Four AA cells lie side by side in a toy's battery bay. This contact joins two neighbouring cells in series at one end wall.

Datum: the point on the end wall at the bay's roof, midway between the two cells.
- Cell axes: 7.4 mm to either side and 7.4 mm below the roof. Seen from the bay, the left cell shows its flat minus end, the right one its nub (5.1 mm across).
- The bay is 54.7 mm long; a flat 0.25 mm contact stands at its far end. Cells are 49.2 to 50.5 mm long, and all must stay pressed.
- Roof: 1.6 mm thick, with a slot 4.05 × 0.45 mm at the datum. The corner between roof and wall has a 0.9 mm radius, except for 9.2 mm around the slot.
- The door's inner face lies 14.8 mm below the roof.
- No tools to fit it. 200,000 a year.

One piece has to conduct, spring and hold itself in, so I stamp it from 0.25 mm spring steel.

The plate is 23.8 mm wide and spans both cells. The nub rests on the flat side. On the other side a leaf 5 mm wide is folded back from the lower edge and presses on the minus end. With a normal cell in place it is bent through 168°. It is formed 17° more open than that, so even a 49.2 mm cell still presses it back by about 1.2 mm. The fold has a 1 mm inner radius and stays clear of the door.

At the top a 4 mm tang goes up through the slot. Its barbs make it 4.7 mm wide just above the roof. The steel can't narrow to pass the 4.05 mm slot, so at a firm push the barbs cut their way through the slot's ends; the plastic closes partly behind them and keeps the tang in. The plate's upper corners step down beside the 9 mm seat; a full-width top edge would foul the radius under the roof.

The part in build123d (millimetres):

```python
"""Front bridge. The origin lies on the end wall, 12.4 mm below the brief's datum. Seen from the bay, X runs to the right and Y up; Z points into the bay.
The leaf is drawn as a normal cell presses it, bent through 168°. It is formed to 151°."""

import math
from build123d import *

DRAFT = 1.2
TAPER = 0.7
CORNER_R = 0.9
CELL_PITCH = 14.8
BAY_WALL = 1.6
CONTACT_T, CONTACT_W, CONTACT_H, TANG_W, TANG_H, TANG_BARB, TAG_H = 0.25, 9, 12.4, 4, 2.5, 0.35, 6
BRIDGE_W, TAG_EYE = CELL_PITCH + CONTACT_W, (CONTACT_H + TAG_H - 2, 1.6)
LEAF_W, LEAF_R, LEAF_BEND, LEAF_L, LEAF_RELIEF = 5, 1, 168, 8.6, 1


def tan(degrees):
    return math.tan(math.radians(degrees))


def sides(corners):
    """The direction and the inward normal of each side of an outline."""
    points = [Vector(c[0], c[1]) for c in corners]
    pairs = list(zip(points, points[1:] + points[:1]))
    hand = math.copysign(1, sum(a.cross(b).Z for a, b in pairs))
    ways = [(b - a).normalized() for a, b in pairs]
    return ways, [Vector(-w.Y, w.X) * hand for w in ways]


def corner_arcs(corners, inset, z):
    """Start, apex, end and weight of the arc at each corner, with the sides moved in by inset (one size, or one a side)."""
    count = len(corners)
    insets = inset if isinstance(inset, list) else [inset] * count
    ways, normals = sides(corners)
    apexes, reaches, weights = [], [], []
    for k, (x, y, radius) in enumerate(corners):
        a, b, cos = insets[k - 1], insets[k], ways[k - 1].dot(ways[k])
        slip = (a - b) / 2 / max(1 - cos, 0.3)
        apexes.append(Vector(x, y, z) + (normals[k - 1] + normals[k]) * ((a + b) / 2 / (1 + cos)) + (normals[k - 1] - normals[k]) * slip)
        radius = radius and max(radius - math.copysign(1, ways[k].dot(normals[k - 1])) * (a + b) / 2, 0.25)
        reaches.append(radius * math.sqrt(max(1 - cos, 0) / (1 + cos)))
        weights.append(math.sqrt((1 + cos) / 2))
    runs = [apexes[(k + 1) % count] - apexes[k] for k in range(count)]
    room = [min(1, 0.97 * runs[k].length / (reaches[k] + reaches[(k + 1) % count] or 1e-9)) for k in range(count)]
    reaches = [reach * min(room[k - 1], room[k]) for k, reach in enumerate(reaches)]
    return [(p - runs[k - 1].normalized() * reaches[k], p, p + runs[k].normalized() * reaches[k], weights[k]) for k, p in enumerate(apexes)]


def outline(corners, inset=0.0, z=0.0):
    """A closed wire of lines and corner arcs."""
    arcs, edges = corner_arcs(corners, inset, z), []
    for (start, apex, end, weight), following in zip(arcs, arcs[1:] + arcs[:1]):
        if (end - start).length > 1e-6:
            edges.append(Edge.make_three_point_arc(start, (start + apex * 2 * weight + end) / (2 + 2 * weight), end))
        edges.append(Edge.make_line(end, following[0]))
    return Wire(edges)


def prism(corners, z0, z1, draft=DRAFT, inset=0.0, at=Plane.XY):
    """An outline at z0, drawn out to z1 and narrowing on the way by the draft."""
    foot = outline(corners, inset, z0)
    if not draft:
        return at * Solid.extrude(Face(foot), (0, 0, z1 - z0))
    return at * Solid.make_loft([foot, outline(corners, inset + abs(z1 - z0) * tan(draft), z1)], ruled=True)


def post(spot, d, z0, z1, draft=TAPER, at=Plane.XY):
    """A round of diameter d at z0, narrowing toward z1 by the draft."""
    height, plane = abs(z1 - z0), Plane((spot[0], spot[1], z0), (1, 0, 0), (0, 0, z1 - z0))
    return at * (Solid.make_cone(d / 2, d / 2 - height * tan(draft), height, plane) if draft else Solid.make_cylinder(d / 2, height, plane))


def contact_plate(width, tang):
    """The corners of a plate with a tang at its top, whose barbs catch over the bay's roof. A bridge steps down beside its seat, under the roof's fillet."""
    edge, catch, low = TANG_W / 2, CONTACT_H + BAY_WALL + 0.05, CONTACT_H - CORNER_R - 0.3
    step = [(width / 2, low, 0.5), (CONTACT_W / 2, low, 0.3)] * (width > CONTACT_W)
    half = [(width / 2, LEAF_RELIEF, 0.5), *step, (CONTACT_W / 2, CONTACT_H, 0.5), (edge, CONTACT_H, 0.15), (edge, catch, 0), (edge + TANG_BARB, catch, 0), (edge - 0.1, CONTACT_H + TANG_H, 0)]
    half += [(edge - 0.1, CONTACT_H + tang, 0.6)] * (tang > TANG_H)
    return [*half, *[(-x, y, r) for x, y, r in reversed(half)]]


width = BRIDGE_W
tang = TANG_H
leaf_x = -CELL_PITCH / 2

with BuildPart() as piece:
    add(prism(contact_plate(width, tang), 0, CONTACT_T, 0))
    if tang == TAG_H:
        add(post((0, TAG_EYE[0]), TAG_EYE[1], 0, CONTACT_T, 0), mode=Mode.SUBTRACT)
    if leaf_x is not None:
        with BuildSketch(Plane.YZ.offset(leaf_x)):
            with BuildLine():
                root = Line((LEAF_RELIEF, CONTACT_T / 2), (0, CONTACT_T / 2))
                fold = JernArc(root @ 1, root % 1, LEAF_R + CONTACT_T / 2, -LEAF_BEND)
                PolarLine(fold @ 1, LEAF_L, direction=fold % 1)
            trace(line_width=CONTACT_T)
        extrude(amount=LEAF_W / 2, both=True)

result = piece.part
```
